An oil-filled transformer, 790 kg in all, stands outdoors on a concrete pad. Its tank floor is 4 mm plate with its underside 26 mm above the pad. Design the supports under that floor.

Measure x from the tank's middle, y back from its front face and z up from the pad. Four supports carry the floor along lines at x = ±98 and ±294; the core and coil stand over the outer two. Each support runs from a cross member's face at y = 7 to the back plate at y = 711. Drain notches 12 wide, at x = 0, ±196 and ±392 in the back plate's lower edge, must stay open.

Under test, oil and pressure push the floor down with 55 kPa. Rain gets under the tank, so blasting and paint must reach the floor's whole underside after welding. We need 4,000 a year.

Rain under the tank decides the section. A closed box would hide a strip of floor from blast and paint, so each support is an open angle: one upright web and one foot, with 22 mm clear between foot and floor.

It is laser cut from 4 mm S235 and bent once, with a 4 mm inside radius. Strength asks for nothing better: the web carries a strip of floor about 199 wide, so 0.055 × 199/4 = 2.7 MPa. The core and coil add under 2 MPa to the outer two. The bend counts for more: the foot's flat begins 6 mm to the side of the web's middle, so each mm of length bends under up to 4.7 × 4 × 6 = 113 N·mm. Over a section of 4²/6 = 2.67 mm³ that is 42 MPa, still far below the steel's 235.

Those sums let the pad bear everything, but it pushes back only with the tank's weight, under 8 kN, while the test puts 4 × 0.055 × 199 × 704 = 31 kN on the four strips of floor. The tank's walls hold the rest, so each support must also work as a beam between its welded ends, under at most 0.055 × 199 × 704²/8 = 678,000 N·mm. With the floor as its upper flange it has a section modulus of about 4,800 mm³, which makes about 140 MPa in the foot. The steel's 235 covers that too.

The foot makes the angle 48 wide and puts about 40 mm of flat on the concrete. A bare 4 mm edge would bear much harder and soon lose its paint. The feet end well short of the drain notches.

The length of 704 fills the space between cross member and back plate, so both ends can be welded.

CAD program (build123d, mm):

```python
"""Floor angle. Open, and seal welded all round, so that blast and coat reach the whole underside of the floor.
The origin is on the pad, under the web's middle and halfway along, which is y = 359 in the tank; at negative x the angle is turned half round"""

from build123d import *

WALL = 4
FLOOR_Z = 26  # the floor stands clear of the pad
SKID_W = 48
SKID_L = 704
SIDES = (-1, 1)


def bent_section(plane, path, thick, radius):
    """A strip along the corners of its middle line, each bend with the given inside radius."""
    path = [Vector(*p) for p in path]
    ways = [(b - a).normalized() for a, b in zip(path, path[1:])]
    lefts = [Vector(-w.Y, w.X) for w in ways]
    mitres = [lefts[0], *((a + b) / (1 + a.dot(b)) for a, b in zip(lefts, lefts[1:])), lefts[-1]]
    turns = [a.cross(b).Z for a, b in zip(ways, ways[1:])]
    with BuildSketch(plane) as section:
        with BuildLine():
            for side in SIDES:
                FilletPolyline(*[p + m * side * thick / 2 for p, m in zip(path, mitres)], radius=[radius if turn * side > 0 else radius + thick for turn in turns])
            for end in (0, -1):
                Line(path[end] - mitres[end] * thick / 2, path[end] + mitres[end] * thick / 2)
        make_face()
    return section.sketch


with BuildPart() as angle:
    extrude(bent_section(Plane.XZ, [(0, FLOOR_Z), (0, WALL / 2), (SKID_W - WALL / 2, WALL / 2)], WALL, WALL), SKID_L / 2, both=True)

result = angle.part
```
